Design the hub that links a robot's turret with the gear that slews it. Datum: slewing axis, top face of the slewing ring, z up.

- Slewing ring: the turning inner ring has a 115 mm bore, is 28 high and has twelve M8 threads on 139 mm, the first at 15°.
- Gear below: its web lies at z −72, with a 115 mm recess 3 deep above it, a 70 mm bore and six M8 screws from below on 92 mm, the first at 0°.
- V-ring seal: sits on a 170 mm diameter, 8 wide when fitted, its lip on the fixed outer ring.
- Turret floor above: a 90.05 mm pilot bore, 10 deep, with a 3 mm plate of 91 mm bore between. Its twelve M8 screws pass on into the slewing ring.

The arm's cables rise through the middle. The gear transmits up to 600 N m, and about 1,100 N m of tilting moment passes from floor to ring. Outdoor use; 20 a year.

Everything here is concentric, so I turn the hub from 6061-T6. Then drill and tap the bolt circles, and anodise it.

The barrel is 114.95 mm in diameter down to z −72. That one diameter centres the hub in the slewing ring and the gear on the hub. Its 70 mm bore matches the gear's and leaves a 22 mm wall, with at least 7 mm of metal on either side of the M8 threads.

The flange is 170 mm across and 8 mm thick: its rim is the seat of the V-ring and sets its fitted width. Twelve 9 mm holes let the floor's screws through, so the tilting moment passes by clamping, not through the barrel.

On top a 90 mm spigot stands 7 mm high. It passes the 3 mm plate and enters the floor by 4 mm.

At 600 N m each gear screw has to hold 600 / 0.046 / 6 = 2.2 kN by friction. Stainless M8 screws of class 70 don't: they clamp with about 12 kN each, which at a friction of 0.15 holds 1.8 kN, and the gear would slip. So I fit six steel screws of class 10.9, tightened to about 25 kN, which hold 0.15 × 25 = 3.8 kN. They are zinc-flake coated against rust, and use the same tapped holes.

CAD program (build123d, mm):

```python
"""Turret hub."""

import math
from build123d import *

PITCH = {3: 0.5, 4: 0.7, 5: 0.8, 6: 1, 8: 1.25, 10: 1.5, 12: 1.75}
CLEAR = {3: 3.4, 4: 4.5, 5: 5.5, 6: 6.6, 8: 9, 10: 11}
TAP_DEPTH = {3: 7, 4: 10, 5: 12, 6: 15, 8: 19, 10: 23}
RING_IN = (139, 12, 15)
SLEW_GEAR_BOLTS = (92, 6)
WAYS = {"+x": (1, 0, 0), "-x": (-1, 0, 0), "+y": (0, 1, 0), "-y": (0, -1, 0), "+z": (0, 0, 1), "-z": (0, 0, -1)}
DOWNWARD = (Align.CENTER, Align.CENTER, Align.MAX)


def polar(r, angle, at=(0, 0)):
    return at[0] + r * math.cos(math.radians(angle)), at[1] + r * math.sin(math.radians(angle))


def circle_of(d, count, start=0, at=(0, 0)):
    return [polar(d / 2, start + 360 * k / count, at) for k in range(count)]


def outline(*points, r=0):
    """A polygon; a third number at a corner is its radius, r that of all others."""
    with BuildSketch() as sketch:
        with BuildLine():
            Polyline(*[p[:2] for p in points], close=True)
        make_face()
        for x, y, radius in [(*p, r)[:3] for p in points]:
            if radius:
                fillet(sketch.vertices().sort_by_distance((x, y, 0))[0], radius)
    return sketch.sketch


def turned(*points):
    """A body of revolution about z from (diameter, z); a third number chamfers that corner."""
    p, profile = [Vector(q[0] / 2, q[1]) for q in points], []
    for k, q in enumerate(points):
        profile += [p[k] + (p[j % len(p)] - p[k]).normalized() * q[2] for j in (k - 1, k + 1)] if len(q) > 2 else [p[k]]
    revolve(Plane.XZ * outline(*[(v.X, v.Y) for v in profile]), Axis.Z)


def on(face, level, points=((0, 0),)):
    """Places on a face that looks along "+x" to "-z", each with its z pointing out of the metal."""
    k = "xyz".index(face[1])
    return [Plane((*p[:k], level, *p[k:]), x_dir=(0, 1, 0) if k == 0 else (1, 0, 0), z_dir=WAYS[face]).location for p in points]


def drill(places, d, depth):
    with Locations(*places):
        Cylinder(d / 2, depth, align=DOWNWARD, mode=Mode.SUBTRACT)


def tap(places, m, through=0, depth=0):
    """Tapped holes, through a wall of that thickness or blind."""
    drill(places, m, through or depth or TAP_DEPTH[m])
    if not through:
        drill(places, round(m - PITCH[m] + 0.01, 1), (depth or TAP_DEPTH[m]) + 2 * PITCH[m])


with BuildPart() as hub:  # z = 0 on the slewing ring; its collar is as long as a V-ring V-170L is when fitted
    turned((70, -72, 2), (114.95, -72, 1), (114.95, 0), (170, 0, 0.5), (170, 8), (90, 8), (90, 15, 0.8), (70, 15))
    drill(on("+z", 8, circle_of(*RING_IN)), CLEAR[8], 8)
    tap(on("-z", -72, circle_of(*SLEW_GEAR_BOLTS)), 8)  # for steel screws of class 10.9; stainless ones would let the gear slip

result = hub.part
```
